- Clamps a drone's leg hoop up against the frame and hangs one corner of the spray tank.
- Datum: the hoop tube's axis, with x along the tube and z up.
- Tube: 16 mm, straight only as far as x = 5.5, where its bend begins.
- Frame: 1.2 mm plate, underside at z = 8. Two M3 x 10 screws come down through it at y = ±12.
- Tank: a metal flange, 14 mm across, at z = -19.8; an M4 bolt comes up through it and reaches 6 mm further. The tank's top is at z = -20.8.
- Worst load: 160 N downward, from hoop and tank together.
- 480 a year; outdoors, in spray.

Two jobs on one axis suggest one solid piece: a clamp above and a short post below. It is milled from 6061-T6 bar in two set-ups.

The body is 9 mm thick along the tube, so it stops 1 mm short of the bend. It is 33 mm long across the tube, with round ends about the M3 threads. The round seat is open at the top, and the upper faces stop 0.3 mm below the frame plate. The screws therefore squeeze the tube before the saddle can touch the plate. The 160 N shares out as 80 N a screw.

The 8.6 mm post reaches down to the tank's flange and keeps the body 8.8 mm above the tank. Its M4 thread is 8 mm deep, and the core hole ends 1.7 mm below the tube's seat, so it does not break through.

The part in CadQuery (millimetres):

```python
"""Leg saddle. It draws the hoop against the lower plate, and its post carries the tank; the origin is on the tube's axis."""

import cadquery as cq

PITCH = {2.5: 0.45, 3: 0.5, 4: 0.7, 5: 0.8, 6: 1}
ARM_Z = 472
PLATE_T = 1.2
PLATE_GAP = 38
DECK_Z = ARM_Z - PLATE_GAP / 2
BELLY_Z = DECK_Z - PLATE_T
LEG_D = 16
HOOP_Z = BELLY_Z - LEG_D / 2
SADDLE_T = 9
SADDLE_SCREW = 12
SADDLE_LOW = -12
SADDLE_GAP = 0.3
SADDLE_TAP = 9.5
SADDLE_POST = 8.6
POST_TAP = 8
TANK_Z = 308
TANK_H = 115
LUG_FLANGE = (14, 1)


def tapped(body, plane, points, m, depth):
    """A blind thread, with its core hole three pitches deeper."""
    spots = body.copyWorkplane(cq.Workplane(plane)).pushPoints(points)
    body = spots.hole(m, depth)
    spots = body.copyWorkplane(cq.Workplane(plane)).pushPoints(points)
    return spots.hole(m - PITCH[m], depth + 3 * PITCH[m])


SADDLE_TOP, POST_LOW = LEG_D / 2 - SADDLE_GAP, TANK_Z + TANK_H + LUG_FLANGE[1] - HOOP_Z

saddle = (
    cq.Workplane("XY", origin=(0, 0, SADDLE_LOW))
    .slot2D(2 * SADDLE_SCREW + SADDLE_T, SADDLE_T, 90)
    .extrude(SADDLE_TOP - SADDLE_LOW)
)
post = (
    cq.Workplane("XY", origin=(0, 0, POST_LOW))
    .circle(SADDLE_POST / 2)
    .extrude(SADDLE_LOW - POST_LOW)
)
tube = (
    cq.Workplane("YZ")
    .center(0, LEG_D / 2)
    .slot2D(2 * LEG_D, LEG_D, 90)
    .extrude(SADDLE_T, both=True)
)
saddle = saddle.union(post).cut(tube)

top = cq.Plane.named("XY", origin=(0, 0, SADDLE_TOP))
saddle = tapped(saddle, top, [(0, -SADDLE_SCREW), (0, SADDLE_SCREW)], 3, SADDLE_TAP)
bottom = cq.Plane(origin=(0, 0, POST_LOW), xDir=(1, 0, 0), normal=(0, 0, -1))
saddle = tapped(saddle, bottom, [(0, 0)], 4, POST_TAP)

result = saddle
```
